The encoder at the back of a servo motor needs a removable lid for indoor use, dust-protected to IP50. It closes a housing whose end face is about 69.4 mm square, with a 64 mm bore, 5.5 mm deep, that takes an O-ring of 1.5 mm cord, and four M3 threads, 9 mm deep, at (±22, 30) and (±30, −22) from the shaft axis. The encoder's turning centre screw reaches 3.2 mm behind that face, the machine leaves 30 mm behind it, and 10,000 are needed a year.

Nothing bears on the lid except its own screws, so the shape follows from sealing and clearance. At 10,000 a year a hollow A380 die casting needs little more than a turned spigot and joint face and four drilled holes.

It is 8 mm deep and hollowed to a 2.5 mm end wall. The inside floor lies 5.5 mm behind the joint, which clears the turning screw by 2.3 mm. The outline is 69.4 mm square, to meet the housing's edge.

The spigot is 5 mm long with 0.1 mm of play, because the lid centres nothing precise. Its groove is 2.15 wide and squeezes the 1.5 mm cord to 1.2, a fifth. About 1.8 mm of metal remains under the groove. The four corners are cored beside the screws, so that the casting has no thick lumps there.

The O-ring grips the bore, so the lid has to be levered off. Two notches at the sides, beside the lower screws, therefore open at the joint face, where a screwdriver bears on the housing's end face and lifts the lid. Notches in the rear edge would stop 5.5 mm from the joint, where no lever can get under the lid. Each is 4.2 mm wide and 1 mm deep at the joint and reaches 2.5 mm back from it; 2 mm of metal remains between notch and screw hole.

The model, in build123d:

```python
"""Rear cover."""

from functools import cache
from build123d import *

CORNER_R = 4
COVER_T = 8
STOCK = 0.4  # on machined faces of die castings
LEAD = 0.5  # lead-in chamfers
SPIGOT_L = 5
SHIELD_PLAY, COVER_PLAY = 0.01, 0.1  # on the spigot's diameter; this lid has the second
GLAND_W = 2.15
GLAND_DEPTH = 1.2
GLAND_AT = 1.3
CORNER_AT = 29
MOUTH_D = 64
POCKET_W = 7
POCKET_L = 5.5
COVER_SCREWS = [(-22, 30), (22, 30), (-30, -22), (30, -22)]
COVER_SIDE = 69.4
COVER_WALL = 2.5
COVER_BORE = 57.6
NOTCH_W, NOTCH_L, NOTCH_DEPTH = 4.2, 2.5, 1
DIMPLE_AT, DIMPLE_Z, DIMPLE_D, DIMPLE_DEPTH = 18.5, 5, 1.8, 1
FAR = 55  # a radius that clears the body's corners


def outline(corners, plane=Plane.XY):
    """A face through corners (x, y), or (x, y, radius) where they are rounded."""
    with BuildSketch(plane) as sketch:
        Polygon(*[c[:2] for c in corners], align=None)
        for radius in {c[2] for c in corners if len(c) > 2}:
            spots = [Vector(c[:2]) for c in corners if c[2:] == (radius,)]
            fillet([v for v in sketch.vertices() if any((Vector(v) - s).length < 1e-4 for s in spots)], radius)
    return sketch.sketch


def section(points):
    """Half a section through (radius, z), to revolve about z."""
    return outline(points, Plane.XZ)


def spigot_profile(bore, z, way, play=SHIELD_PLAY):
    """A spigot with its O-ring groove, from the joint face at z to its end."""
    r, root = (bore - play) / 2, bore / 2 - GLAND_DEPTH
    steps = [(r, 0), (r, GLAND_AT), (root, GLAND_AT), (root, GLAND_AT + GLAND_W), (r, GLAND_AT + GLAND_W), (r, SPIGOT_L - LEAD), (r - LEAD, SPIGOT_L)]
    return [(radius, z + way * along) for radius, along in steps]


def cast_spigot(d, root, tip):
    """A spigot's flank as cast, with stock, draft and a round root."""
    sunk = root + (1 if tip < root else -1)
    return [(0, sunk), (d / 2 + 1.5, sunk), (d / 2 + 1.5, root), (d / 2 + 0.5, root, 0.8), (d / 2 + 0.3, tip)]


def corner_pockets(mouth, floor, draft):
    """The four cored corners of the rear housing and the cover, each beside a cover screw."""
    with BuildPart() as cores:
        with BuildSketch(Plane.XY.offset(mouth)):
            for side in (-1, 1):
                with Locations((side * CORNER_AT, CORNER_AT - POCKET_L / 2)):
                    SlotCenterToCenter(POCKET_L, POCKET_W, rotation=90)
                with Locations((side * (CORNER_AT - POCKET_L / 2), -CORNER_AT)):
                    SlotCenterToCenter(POCKET_L, POCKET_W)
        extrude(amount=floor - mouth, taper=draft)
        fillet(cores.edges().group_by(Axis.Z)[-1 if floor > mouth else 0], 0.8)
    return cores.part


@cache
def rear_cover_casting():
    tip = -SPIGOT_L - STOCK
    with BuildPart() as casting:
        with BuildSketch(Plane.XY.offset(-STOCK)):
            RectangleRounded(COVER_SIDE, COVER_SIDE, CORNER_R - 0.3)
        extrude(amount=COVER_T + STOCK, taper=1)
        fillet(casting.edges().group_by(Axis.Z)[-1], 1.2)
        revolve(section([*cast_spigot(MOUTH_D, -STOCK, tip), (0, tip)]), Axis.Z)
        revolve(section([(0, tip), (COVER_BORE / 2 + 0.3, tip), (COVER_BORE / 2 - 0.3, COVER_T - COVER_WALL, 1.5), (0, COVER_T - COVER_WALL)]),
                Axis.Z, mode=Mode.SUBTRACT)
        add(corner_pockets(-STOCK, COVER_T - COVER_WALL, 4), mode=Mode.SUBTRACT)
        # pry notches beside the lower screws, open at the joint face so that a lever gets under the lid
        with BuildSketch(Plane.XY.offset(-STOCK)):
            with Locations(*[(side * (COVER_SIDE / 2 + 1), COVER_SCREWS[-1][1]) for side in (-1, 1)]):
                Rectangle(2 * NOTCH_DEPTH + 2, NOTCH_W)
        extrude(amount=NOTCH_L + STOCK, taper=3, mode=Mode.SUBTRACT)
    return casting.part


with BuildPart() as cover:
    add(rear_cover_casting())
    revolve(section([(FAR, 0), *spigot_profile(MOUTH_D, 0, -1, COVER_PLAY), (0, -SPIGOT_L), (0, -SPIGOT_L - 1), (FAR, -SPIGOT_L - 1)]), Axis.Z, mode=Mode.SUBTRACT)
    with Locations(*COVER_SCREWS):
        Hole(3.4 / 2)
    with Locations(*[Location((x, COVER_SIDE / 2, DIMPLE_Z), (-90, 0, 0)) for x in (-DIMPLE_AT, DIMPLE_AT)]):
        Hole(DIMPLE_D / 2, DIMPLE_DEPTH)

result = cover.part
```
